Below a drone's two payload rails hangs a camera gimbal of about 0.42 kg, on four rubber dampers. This plate joins the rails' clips to the dampers.

With the plate's centre as datum and x along the rails:
- four clips end in flat feet on the plate's top, each with an M2.5 thread facing down, at x = ±36 and y = ±21.5 mm;
- four dampers button in from below at x = ±36 and y = ±33 mm. Each has a neck 8 mm across and a groove for a 1.6 mm edge.

Landings reach 5 g. The plate should be light and stay flat, so that all four dampers share the load. 500 a year.

The dampers' grooves set the thickness at 1.6 mm. Glass-epoxy sheet, FR4, comes in that gauge, is light and stiff, and is drilled and routed without tooling, which suits 500 a year.

At 5 g the gimbal pulls with 0.42 x 9.81 x 5 = 21 N, or 5.2 N a damper. Each damper sits 11.5 mm from its clip's screw, so the plate bends under 60 N mm. Across a 20 mm ear that is 60 / 8.5 = 7 MPa, far below what the laminate bears.

So the plate is a 54 mm wide middle that ties the clips together, with a rounded ear, 20 mm wide, round each damper. The ears leave 6 mm of material round the 8 mm holes. Inner corners have a 5 mm radius, to spread the stress and suit the router. Clip holes are 2.9 mm, which lets the four clips settle on their rails. A 12 mm hole is cut in the middle.

The part in OpenSCAD (millimetres):

```openscad
// Gimbal mount.

$fn = 96;

FREE_2_5 = 2.9;  // ISO 273 medium, in moulded, routed and laser-cut pieces
SHEET = 1.6;
RAIL_Y = 30;
CLIP_XS = [-176, -104];
CLIP_SCREW = 8.5;
DAMPER_X = -140;
DAMPER_SPAN = [72, 66];
EAR_R = 10;
DAMPER_NECK = 8;
MOUNT_W = 54;
MOUNT_HOLE = 12;
FILLET_R = 5;

function corners(length, width, x = 0) =
    [for (c = [[1, 1], [-1, 1], [-1, -1], [1, -1]]) [x + c[0] * length / 2, c[1] * width / 2]];

CLIP_HOLES = [for (x = CLIP_XS, side = [1, -1]) [x - DAMPER_X, side * (RAIL_Y - CLIP_SCREW)]];

module ear() {
    hull()
        for (side = [1, -1])
            translate([0, side * DAMPER_SPAN[1] / 2])
                circle(r = EAR_R);
}

module outline() {
    difference() {
        // rounds the inner corners between the plate and its ears
        offset(r = -FILLET_R)
            offset(delta = FILLET_R)
                union() {
                    square([DAMPER_SPAN[0], MOUNT_W], center = true);
                    for (side = [1, -1])
                        translate([side * DAMPER_SPAN[0] / 2, 0])
                            ear();
                }
        circle(d = MOUNT_HOLE);
        for (p = corners(DAMPER_SPAN[0], DAMPER_SPAN[1]))
            translate(p)
                circle(d = DAMPER_NECK);
        for (p = CLIP_HOLES)
            translate(p)
                circle(d = FREE_2_5);
    }
}

module mount() {
    linear_extrude(height = SHEET)
        outline();
}

mount();
```
